- Base of a two-disc robot that clings to glass by suction; 50,000 a year. Datum: middle of the underside, x across, y along, z up.
- Disc shafts at y ±76, in flanged bushes 11 mm across, from z 0 to 6. Seal lips run on the underside, at a radius of 50.3 mm round each shaft.
- Air at 2.8 kPa vacuum goes from inside both lips to a fan inlet above the centre.
- Nose drive (the tail's is half a turn round): 47.6 mm gear on the shaft; 37.8 mm gear on a 2.5 mm pin at (-26.3, 68.6); motor 27.7 x 38 along x from x 24, at y 47, z 17; worm bearing 7 x 3 at x -12.5, thrust 20 N both ways. Keep damp air off the gears.
- Lids lie at z 24. The cover, 139 x 291, has a notch 13 mm wide at each end, meets the rim at z 8 and screws on from below.
- A 3.5 mm rope at the tail pulls 500 N lengthwise.
- Main board at z 29.5, on screws at (±54.5, -79) and (±24, -124.5). Lamp board at z 9, on screws at (52, 16.5) and (52, -19.5), above a lens 6 x 26 in the floor at (49.5, -1.5).
- The battery ends at y 128.5, from z 27 to 42, and needs a fence there. A tube of 2 mm bore leads from the room under the tail disc, at (-41, -67.3), to the vacuum sensor. The leads of motors and battery need clips.

Everything stands on this piece, so one ABS moulding with 2 mm walls carries the lower bushes, gear pins and worm bearings, and they keep their places without adjustment. All of it draws straight up or down.

A duct 30.7 mm wide runs down the middle. It opens through the floor only inside each lip's circle. A closed gear case stands at either end of it, so the drawn air never meets the grease. Two cradles hold each motor. The worm's bearing drops into a pocket whose two lips take the thrust from its outer ring.

Hollow posts let the cover's screws in from below. The rope goes round a bar up to 4.4 mm thick and 10 high, with openings above and below that shut off against each other in the mould. Its two sections of 38 mm² carry 500 N at 7 MPa in shear. Two ribs take the pull on to the gear case, and two stays to the cover's posts.

The model, in FreeCAD:

```python
"""Tray. The middle of its underside lies at z 18 here, so every z is 18 mm more than in the brief."""

import math
import FreeCAD as App
import Part
from FreeCAD import Vector

WALL = 2
DRAFT, LEAD_IN = 0.7, 0.4
DISC_Y = 76
RIM_R, RIM_Z = 69.5, 26
NOTCH_W = 13
BASE_Z = 18
FLOOR_Z = BASE_Z + WALL
BASE_R, LIP_H, LIP_T = 65, 3, 1.5
EYE_W, EYE_L, EYE_Y, EYE_TOP_Z, BAR_Z, BAR_TOP_Z = 5, 4.4, 140.6, 33, 21.5, 31.5
EYE_RIB_T, EYE_RIB_Z, STAY_T = 2.4, 32, 1.6
PANEL_L, PANEL_W, PANEL_DEPTH = 76, 42, 0.3  # recess for the rating label, between the discs
PORT_R = 47.5
RIM_LEAD_X, RIM_LEAD_Z, RIM_LEAD_D, RIM_CLIPS = 63, 28, 1.3, ((1, 26), (1, -14), (1, -60), (-1, -69))
PACK_CLIP, PACK_CLIP_Z, PACK_CLIP_PITCH, PACK_LEAD_D = (-54.5, -7.5), 49, 2.9, 1.4
POST_D, POST_Z = 9.4, 51.5
BOSS_D, PILOT_D, PILOT_L, CLEAR_D = 6, 2.3, 8.8, 3.2  # for tapping screws 2.9
SMALL_BOSS_D = 4.6
SMALL_PILOT_D = 1.7
MODULE = 0.6
STARTS, WORM_TEETH, PINION_TEETH, GEAR_TEETH = 2, 60, 13, 78
WORM_PITCH_D = 6.6
MOTOR_X, MOTOR_Y, MOTOR_Z = 24, 47, 35
MOTOR_D = 27.7
MOTOR_L = 38
MOTOR_SHOULDER_L = 35
CRADLES_X = (32, 57)
CLAMP_X = 54
CLAMP_SPAN = 41
BEARING_D, BEARING_W, BEARING_WALL, BEARING_LIP_D = 7, 3, 1.4, 5.6  # ball bearing 683
PLATE_W = 28
MOTOR_GASKET_W = 26.4
MOTOR_GAP_W = 21.6
MOTOR_GAP_Z = 29
PIN_D = 2.5
PIN_Z = 19.6
PIN_BOSS_D = 6.2
CLUSTER_Z = 24.5
BUSH_D = 11
BUSH_L = 6
FLANGE_T = 1.5
LOWER_BUSH_Z = 24
BUSH_KEY_D = 1.6
BUSH_BOSS_D = 15.2
CASE_R = 25
BAY_R = 20.3
BAY_X = -35
CASE_X = 19.35
CASE_Y = 41.2
BEARING_X = MOTOR_X - MOTOR_SHOULDER_L - BEARING_W / 2
HELIX = math.degrees(math.asin(STARTS * MODULE / WORM_PITCH_D))
WORM_MODULE = MODULE / math.cos(math.radians(HELIX))  # along the worm, and round its wheel
WORM_WHEEL_R = WORM_MODULE * WORM_TEETH / 2
CENTRES = MODULE * (PINION_TEETH + GEAR_TEETH) / 2
CLUSTER_Y = MOTOR_Y + WORM_PITCH_D / 2 + WORM_WHEEL_R
CLUSTER_X = -math.sqrt(CENTRES**2 - (DISC_Y - CLUSTER_Y) ** 2)
DUCT_TOP_Z = 41
GASKET_GAP = 1
GASKET_LAP = 1
LID_Z = DUCT_TOP_Z + GASKET_GAP
LID_TOP_Z = LID_Z + WALL
DUCT_X = 15.35
DUCT_Y = 39
RIB_T = 1.2
NIPPLE = (-41, -67.3)
NIPPLE_H = 7
PACK_W = 59
PACK_Y = 99
PACK_Z, FENCE_W, FENCE_T, FENCE_Z = LID_TOP_Z + GASKET_GAP, 13, 1.4, 54
STRAP_X = 36
STRAP_Y = 96
MAIN_Z = 47.5
MAIN_SCREWS = [(s * x, y) for x, y in ((54.5, -79), (24, -124.5)) for s in (1, -1)]
UNDER_X = 52
UNDER_Y = -1.5
UNDER_Z = 27
UNDER_SCREW_Y = 18
UNDER_LENS_X, UNDER_LENS_L, UNDER_LENS_W = 49.5, 26, 6
SIDES = (0, 180)


def lean(height, angle=DRAFT):
    return abs(height) * math.tan(math.radians(angle))


def both(spots):
    """Places at the nose drive, and their twins half a turn round at the tail."""
    return [*spots, *((-x, -y) for x, y in spots)]


def spin(shape, angle):
    return shape.rotated(Vector(0, 0, 0), Vector(0, 0, 1), angle)


def place(shape, x, y, angle=0):
    return spin(shape, angle).translated(Vector(x, y, 0))


def twins(shape):
    return [spin(shape, turn) for turn in SIDES]


DISCS, CLUSTERS = both([(0, DISC_Y)]), both([(CLUSTER_X, CLUSTER_Y)])
COVER_SCREWS = both([(39, 115), (-39, 115), (56, -30)])
STRAP_SCREWS = [(STRAP_X, STRAP_Y), (-STRAP_X, STRAP_Y)]
CASE_SCREWS = [((-47, 49), 43), *zip(STRAP_SCREWS, (209, -70))]  # each with the way of its tie rib
DUCT_SCREWS = [((-34, 32.5), 90), ((42.5, 23), 180)]
DRIVE_SCREWS = [*((CLAMP_X, MOTOR_Y + s * CLAMP_SPAN / 2) for s in (-1, 1)), *(spot for spot, _ in CASE_SCREWS)]
FLOOR_SCREWS = both([spot for spot, _ in DUCT_SCREWS])
LID_SCREWS = both(DRIVE_SCREWS) + FLOOR_SCREWS
TRAY_POSTS = [(LID_SCREWS, LID_Z), (MAIN_SCREWS, MAIN_Z)]
UNDER_SCREWS = [(UNDER_X, UNDER_Y + s * UNDER_SCREW_Y) for s in (1, -1)]


def outline(points, z=0):
    """A closed wire at height z; a third number rounds that corner."""
    spots = [Vector(p[0], p[1], z) for p in points]
    corners = []
    for i, p in enumerate(points):
        corner = spots[i]
        if len(p) > 2:
            before = (spots[i - 1] - corner).normalize()
            after = (spots[(i + 1) % len(spots)] - corner).normalize()
            half = before.getAngle(after) / 2
            reach = p[2] / math.tan(half)
            middle = corner + (before + after).normalize() * (p[2] / math.sin(half) - p[2])
            corners.append((corner + before * reach, middle, corner + after * reach))
        else:
            corners.append((corner, None, corner))
    edges = []
    for (start, middle, end), following in zip(corners, corners[1:] + corners[:1]):
        if middle is not None:
            edges.append(Part.Arc(start, middle, end).toShape())
        edges.append(Part.LineSegment(end, following[0]).toShape())
    return Part.Wire(edges)


def rounded(width, length, r, y=0, z=0):
    """A rectangle with round corners, with its middle at (0, y, z)."""
    w, h = width / 2, length / 2
    return outline([(-w, y - h, r), (w, y - h, r), (w, y + h, r), (-w, y + h, r)], z)


def section(points):
    """A closed face in the XZ plane; a third number rounds that corner."""
    return Part.Face(outline(points)).rotated(Vector(0, 0, 0), Vector(1, 0, 0), 90)


def boss(spots, d, root, tip, draft=DRAFT):
    """Round bosses or cored holes, d across at the tip and wider at the root."""
    low, high = sorted([(tip, d / 2), (root, d / 2 + math.copysign(lean(tip - root, draft), draft))])
    height = abs(tip - root)
    if draft:
        return [Part.makeCone(low[1], high[1], height, Vector(x, y, low[0])) for x, y in spots]
    return [Part.makeCylinder(d / 2, height, Vector(x, y, low[0])) for x, y in spots]


def lead_in(spots, d, mouth, way):
    """A chamfer at the mouth of holes that lead up (1) or down (-1)."""
    return boss(spots, d - 0.2, mouth, mouth + way * (LEAD_IN + 0.1), 45)


def pilot(spots, d, mouth, floor):
    """Cored holes for tapping screws, d across at half depth."""
    holes = boss(spots, d - lean(floor - mouth, 0.55), mouth, floor, 0.55)
    return holes + lead_in(spots, d, mouth, math.copysign(1, floor - mouth))


def rib(x0, x1, y0, y1, root, tip, draft=DRAFT):
    """A drafted block, with these sizes at its tip."""
    more = math.copysign(lean(tip - root, draft), draft)

    def corners(g, z):
        points = [(x0 - g, y0 - g), (x1 + g, y0 - g), (x1 + g, y1 + g), (x0 - g, y1 + g), (x0 - g, y0 - g)]
        return [Vector(x, y, z) for x, y in points]

    return Part.makeLoft([Part.makePolygon(corners(more, root)), Part.makePolygon(corners(0, tip))], True, True)


def clip(x, y, root, floor, top, slot, places=(0,)):
    """A fork that stands across leads; they are pressed down into its slots."""
    half, mouth = max(places) + slot / 2 + RIB_T, slot / 2 + 0.4
    fork = rib(x - half, x + half, y - RIB_T / 2, y + RIB_T / 2, root, top)
    for middle in places:
        side = [(slot / 2, floor), (slot / 2 + lean(top - floor), top - 0.8), (mouth, top + 0.3)]
        gap = section([(x + middle + s * u, z) for s in (1, -1) for u, z in side[::s]])
        fork = fork.cut(gap.translated(Vector(0, y - 2, 0)).extrude(Vector(0, 4, 0)))
    return fork


def around(shape, count, start=0):
    return [spin(shape, start + 360 * k / count) for k in range(count)]


def along_motor(d, x0, x1):
    return Part.makeCylinder(d / 2, x1 - x0, Vector(x0, MOTOR_Y, MOTOR_Z), Vector(1, 0, 0))


def stadium(points):
    """The half section, led round the two disc axes."""
    half = section(points).translated(Vector(0, DISC_Y, 0))
    side = half.extrude(Vector(0, -2 * DISC_Y, 0))
    end = half.revolve(Vector(0, DISC_Y, 0), Vector(0, 0, 1), 180)
    body = side.fuse(end)
    return body.fuse(spin(body, 180)).removeSplitter()


CASE_ROUNDS = [((0, DISC_Y), CASE_R), ((CLUSTER_X, CLUSTER_Y), BAY_R)]
FENCE_Y = (PACK_Y - PACK_W / 2 - 0.3, PACK_Y + PACK_W / 2 + 0.3)


def duct_solid(grow, root, tip, draft):
    return rib(-DUCT_X - grow, DUCT_X + grow, -DUCT_Y - grow, DUCT_Y + grow, root, tip, draft)


def case_solid(grow, root, tip, draft):
    """The nose drive's gear case: round the output gear, round the worm wheel, and along the worm."""
    rounds = []
    for centre, r in CASE_ROUNDS:
        rounds += boss([centre], 2 * (r + grow), root, tip, draft)
    case = rounds[0].fuse(rounds[1])
    return case.fuse(rib(BAY_X - grow, CASE_X + grow, CASE_Y - grow, CLUSTER_Y, root, tip, draft)).removeSplitter()


def tray_outline():
    return [(0, BASE_Z), (BASE_R, BASE_Z, 5), (RIM_R - 0.5, RIM_Z - 1), (RIM_R - 0.45, RIM_Z)]


def rope_way(way):
    """The room for the rope round the bar of the eye, above (1) or below (-1) the rim."""
    reach = 9
    channel = rib(0.2 - EYE_W / 2, EYE_W / 2 - 0.2, EYE_Y - 2, 150, RIM_Z + way * reach, RIM_Z, 1)
    bar = [(EYE_Y - 2.5, (BAR_Z + BAR_TOP_Z) / 2), (EYE_Y + 0.9, BAR_Z, 2), (147, BAR_Z), (147, BAR_TOP_Z - 3), (143.6, BAR_TOP_Z, 1.5), (EYE_Y + 0.9, BAR_TOP_Z, 2)]
    bar_face = spin(section(bar), 90).translated(Vector(-EYE_W, 0, 0))
    channel = channel.cut(bar_face.extrude(Vector(2 * EYE_W, 0, 0)))
    ends = []
    for rise in (0, way * reach):
        more = 2 * lean(rise, 1)
        ends.append(rounded(EYE_W + more, EYE_L + more, 1.7, EYE_Y - EYE_L / 2, RIM_Z + rise))
    return channel.fuse(Part.makeLoft(ends, True, True))


def rope_eye():
    """The eye fills the foot of the cover's notch. Two ribs lead the rope's pull to the gear case, and two stays to the cover's posts."""
    root, lug, back = FLOOR_Z - 0.5, NOTCH_W / 2 - 0.3, EYE_Y - EYE_L - WALL - 0.4
    post = Vector(*COVER_SCREWS[0], 0)
    stay = post - Vector(lug - 1, back + 1, 0)
    eye = rib(-lug, lug, back, 150, root, EYE_TOP_Z)
    for s in (1, -1):
        eye = eye.fuse(rib(*sorted((s * (lug - 0.3 - EYE_RIB_T), s * (lug - 0.3))), DISC_Y + CASE_R - 1, back + 1, root, EYE_TOP_Z - 0.5))
        way = math.degrees(math.atan2(-stay.y, -s * stay.x))
        eye = eye.fuse(place(rib(3.5, stay.Length, -STAY_T / 2, STAY_T / 2, root, EYE_RIB_Z), s * post.x, post.y, way))
    return eye


def bush_seats(spots, z):
    """Seats for bushes with two keys."""
    seats = []
    for x, y in spots:
        seat = Part.makeCylinder(BUSH_D / 2, BUSH_L, Vector(x, y, z))
        keys = [Part.makeCylinder((BUSH_KEY_D + 0.2) / 2, BUSH_L, Vector(x + s * BUSH_D / 2, y, z)) for s in (1, -1)]
        seats.append(seat.fuse(keys).removeSplitter())
    return seats


def bearing_pocket():
    """Holds the worm's ball bearing on three webs, between two lips that take the worm's thrust from the outer ring."""
    t, r, half, root, top = BEARING_WALL, BEARING_D / 2, BEARING_W / 2 + 0.05, FLOOR_Z - 0.5, MOTOR_Z + 2
    parts = []
    for s in (1, -1):
        parts.append(rib(*sorted((BEARING_X + s * half, BEARING_X + s * (half + t))), CASE_Y - 1, MOTOR_Y + r + t, root, top))
    for y0, y1, tip in ((CASE_Y - 0.5, MOTOR_Y - r, top), (MOTOR_Y - t / 2, MOTOR_Y + t / 2, MOTOR_Z - r + 0.5), (MOTOR_Y + r, MOTOR_Y + r + t, top)):
        parts.append(rib(BEARING_X - half - t / 2, BEARING_X + half + t / 2, y0, y1, root, tip))
    pocket = parts[0].fuse(parts[1:]).removeSplitter()
    for d, reach in ((BEARING_D, half), (BEARING_LIP_D, half + t + 0.5)):
        pocket = pocket.cut(along_motor(d, BEARING_X - reach, BEARING_X + reach))
        pocket = pocket.cut(rib(BEARING_X - reach, BEARING_X + reach, MOTOR_Y - d / 2, MOTOR_Y + d / 2, top + 1, MOTOR_Z, 1))
    return pocket


def tray_walls():
    """The duct between two closed gear cases. The air comes up in front of each case, and never reaches the gears."""
    root, jamb, face = FLOOR_Z - 0.5, MOTOR_GASKET_W / 2, CASE_X + WALL
    case = case_solid(WALL, root, LID_Z, 0.6)
    case = case.fuse(rib(DUCT_X + 1, face - 0.1, MOTOR_Y - jamb, CASE_Y, root, LID_Z, 0.6))
    case = case.cut(rib(face - 0.15, face + 8, MOTOR_Y - PLATE_W / 2 - 1, MOTOR_Y + PLATE_W / 2 + 0.4, root - 1, LID_Z + 1, -0.6))
    for (x, y), way in CASE_SCREWS + DUCT_SCREWS:
        case = case.fuse(place(rib(2, 26, -RIB_T / 2, RIB_T / 2, root, DUCT_TOP_Z - 3), x, y, way))
    case = case.cut(case_solid(0, root - 1, LID_Z + 1, -0.6))
    case = case.cut(rib(DUCT_X + WALL + 0.3, MOTOR_X, MOTOR_Y - MOTOR_GAP_W / 2, MOTOR_Y + MOTOR_GAP_W / 2, LID_Z + 1, MOTOR_GAP_Z))
    case = case.cut(rib(DUCT_X + WALL + 0.4, CASE_X - 0.3, MOTOR_Y - MOTOR_GAP_W / 2 + 0.1, CASE_Y + 1, MOTOR_GAP_Z + 1, root - 1))
    walls = duct_solid(WALL, root, LID_Z - 0.5, 0.6).fuse(twins(case))
    walls = walls.cut(duct_solid(0, root - 1, LID_Z + 1, -0.6))
    return walls.cut(duct_solid(WALL + GASKET_LAP + 0.2, LID_Z + 1, DUCT_TOP_Z, 2))


lip_r = RIM_R - WALL - 0.3
lip = [(lip_r, RIM_Z), (lip_r - 0.1, RIM_Z + LIP_H - 0.6), (lip_r - 0.5, RIM_Z + LIP_H), (lip_r - LIP_T, RIM_Z + LIP_H), (lip_r - LIP_T - 0.1, RIM_Z - 2.4)]
root = FLOOR_Z - 0.5
outside = stadium([*tray_outline(), (RIM_R - 0.6, EYE_TOP_Z + 0.5, 1), (0, EYE_TOP_Z + 0.5)])

eye = rope_eye().common(outside)
eye = eye.cut(case_solid(WALL / 2, BASE_Z, LID_Z, 0))

half = MOTOR_D / 2 + 2.2
cradles = [rib(x - 0.8, x + 0.8, MOTOR_Y - half, MOTOR_Y + half, root, MOTOR_Z - 2) for x in CRADLES_X]
cradles = [cradle.cut(along_motor(MOTOR_D + 0.04, MOTOR_X, MOTOR_X + MOTOR_L)) for cradle in cradles]
cradles.append(rib(MOTOR_X + MOTOR_L + 0.15, BASE_R + 1.5, MOTOR_Y - 0.8, MOTOR_Y + 0.8, root, RIM_Z).common(outside))
cradles.append(bearing_pocket())

fence = [rib(-FENCE_W / 2, FENCE_W / 2, FENCE_Y[1], FENCE_Y[1] + FENCE_T, root, FENCE_Z, 0.6)]
for s in (1, -1):
    x = s * (NOTCH_W / 2 - 0.6 - EYE_RIB_T / 2)
    fence.append(rib(x - FENCE_T / 2, x + FENCE_T / 2, FENCE_Y[1] - 14, FENCE_Y[1] + 0.5, EYE_RIB_Z, PACK_Z))

clips = []
for s, y in RIM_CLIPS:
    clips.append(clip(s * RIM_LEAD_X, y, root, RIM_LEAD_Z - RIM_LEAD_D / 2 - 0.1, RIM_LEAD_Z + 4.5, RIM_LEAD_D + 0.1))
    clips.append(rib(*sorted((s * (RIM_LEAD_X + 1.2), s * (BASE_R + 1.3))), y - 0.5, y + 0.5, FLOOR_Z + 1, RIM_Z + 2))
clips.append(clip(*PACK_CLIP, root, PACK_CLIP_Z - PACK_LEAD_D / 2 - 0.1, PACK_CLIP_Z + 3, PACK_LEAD_D + 0.1, (-PACK_CLIP_PITCH, 0, PACK_CLIP_PITCH)))

tray = stadium([*tray_outline(), *lip, (BASE_R - 1.3, FLOOR_Z, 3), (0, FLOOR_Z)])
tray = tray.fuse(twins(eye))
for way in (1, -1):
    tray = tray.cut(twins(rope_way(way)))
tray = tray.fuse(tray_walls())
for cradle in cradles:
    tray = tray.fuse(twins(cradle))
tray = tray.fuse(fence + clips)

duct_floor = Part.Face(rounded(2 * DUCT_X - 1, 2 * DUCT_Y - 1, 1, z=BASE_Z)).extrude(Vector(0, 0, WALL))
tray = tray.cut([port.common(duct_floor) for port in boss(DISCS, 2 * PORT_R, BASE_Z, BASE_Z + WALL, draft=0)])
tray = tray.cut(Part.Face(rounded(PANEL_L, PANEL_W, 3, z=BASE_Z)).extrude(Vector(0, 0, PANEL_DEPTH)))

for x, y in DISCS:
    tray = tray.fuse([place(spoke, x, y) for spoke in around(rib(6.5, CASE_R + 0.5, -0.7, 0.7, root, FLOOR_Z + 2.2), 5, 196)])
tray = tray.fuse(boss(DISCS, BUSH_BOSS_D, root, LOWER_BUSH_Z - FLANGE_T))
tray = tray.cut(bush_seats(DISCS, BASE_Z))
tray = tray.fuse(boss(CLUSTERS, PIN_BOSS_D, root, CLUSTER_Z - 0.1))
tray = tray.cut(boss(CLUSTERS, PIN_D, PIN_Z, CLUSTER_Z, draft=0))
tray = tray.cut(lead_in(DISCS, BUSH_D, LOWER_BUSH_Z - FLANGE_T, -1))
tray = tray.cut(lead_in(CLUSTERS, PIN_D, CLUSTER_Z - 0.1, -1))
tray = tray.fuse(boss([NIPPLE], 3, root, FLOOR_Z + NIPPLE_H, draft=2))
tray = tray.cut(boss([NIPPLE], 1.2, BASE_Z, FLOOR_Z + NIPPLE_H, draft=0))
for spots, top in TRAY_POSTS:
    tray = tray.fuse(boss(spots, BOSS_D, root, top))
    tray = tray.cut(pilot(spots, PILOT_D, top, top - PILOT_L))
    tray = tray.cut(boss(spots, 3.4, BASE_Z, top - PILOT_L - 1.5))
tray = tray.fuse(boss(UNDER_SCREWS, SMALL_BOSS_D, root, UNDER_Z))
tray = tray.cut(pilot(UNDER_SCREWS, SMALL_PILOT_D, UNDER_Z, root))
tray = tray.fuse(boss(COVER_SCREWS, POST_D, root, POST_Z))
tray = tray.cut(boss(COVER_SCREWS, 6, BASE_Z - 1, POST_Z - WALL))
tray = tray.cut(boss(COVER_SCREWS, CLEAR_D, POST_Z - WALL, POST_Z, draft=0))

lens_r, lens_y = (UNDER_LENS_W + 0.3) / 2, (UNDER_LENS_L - UNDER_LENS_W) / 2
right, left = UNDER_LENS_X + lens_r, UNDER_LENS_X - lens_r
low, high = UNDER_Y - lens_y, UNDER_Y + lens_y
lens = Part.Wire([
    Part.LineSegment(Vector(right, low, BASE_Z), Vector(right, high, BASE_Z)).toShape(),
    Part.Arc(Vector(right, high, BASE_Z), Vector(UNDER_LENS_X, high + lens_r, BASE_Z), Vector(left, high, BASE_Z)).toShape(),
    Part.LineSegment(Vector(left, high, BASE_Z), Vector(left, low, BASE_Z)).toShape(),
    Part.Arc(Vector(left, low, BASE_Z), Vector(UNDER_LENS_X, low - lens_r, BASE_Z), Vector(right, low, BASE_Z)).toShape(),
])
tray = tray.cut(Part.Face(lens).extrude(Vector(0, 0, WALL)))

result = tray.removeSplitter()
Part.show(result)
```
